Twelve thousand of these a year, three to each car-charging post, turn the end of a flat copper bar into a socket: the clip presses a connector's pin onto the bar with about 25 N, so that 30 A pass straight from bar to pin. The bar is 2 mm thick and 7.6 mm wide, with a notch 7.4 mm long and 1.5 mm deep in one edge; the 3.6 mm pin slides along its middle and has a tip of 1.8 mm that reaches full size after 2.5 mm. A moulded channel, 8.1 mm wide and centred on the bar, surrounds them; a rib on its floor, its top 0.5 mm under the bar, keeps the clip's foot against the bar. The air is at -30 to 50 °C.

The clip only has to press, since the current goes from copper to copper. That allows phosphor bronze, a better spring than copper, in a plain U of strip 0.5 mm thick and 7 mm long.

Bar and pin together measure 5.6 mm, and the free U is 5.2 mm inside. The pin therefore spreads it by 0.4 mm. At 110 GPa the strip's EI is 8020 N mm², and legs, bends and web together give way by 96 mm³ / EI for each newton, so the force is 0.4 × 8020 / 96 = 33 N, an estimate still to be measured. That is a third more than the 25 N asked: it helps the contact, and makes the pin a little harder to push in. The bend then sees 33 × 3.7 / 0.29 = 420 MPa, so the strip must be spring-hard.

The U's web stands in the bar's notch. This stops the clip from sliding along with the pin, and it sticks out only 0.15 mm past the bar's edge, which the channel allows. The free gap over the bar is 3.2 mm, while the pin's tip reaches up to 2.7 mm, so the clip needs no flared mouth.

At this number it is blanked and formed from strip, and tinned.

The model, in FreeCAD:

```python
"""Contact clip. Reaches round a bar's end, and makes a socket of it: the connector's pin slides in between, copper on copper."""

import FreeCAD as App
import Part
from FreeCAD import Vector

BAR_T = 2
PRONG_D = 3.6
CLIP_T, CLIP_R, CLIP_BACK, CLIP_REACH, CLIP_L, CLIP_PRESS = 0.5, 1, -3.7, 3, 7, 0.4  # presses a pin on its bar with about 33 N


def rounded_block(back, low, high, r):
    """Block from the clip's open end to its back, with the two back edges along x rounded."""
    block = Part.makeBox(CLIP_L, back + CLIP_REACH, high - low, Vector(-CLIP_L / 2, -CLIP_REACH, low))
    edges = [e for e in block.Edges if abs(e.CenterOfMass.y - back) < 1e-6 and abs(e.CenterOfMass.x) < 1e-6]
    return block.makeFillet(r, edges)


height = 2 * CLIP_T + BAR_T + PRONG_D - CLIP_PRESS
outside = rounded_block(-CLIP_BACK + CLIP_T / 2, 0, height, CLIP_R + CLIP_T)
inside = rounded_block(-CLIP_BACK - CLIP_T / 2, CLIP_T, height - CLIP_T, CLIP_R)
clip = outside.cut(inside)

result = clip
Part.show(result)
```
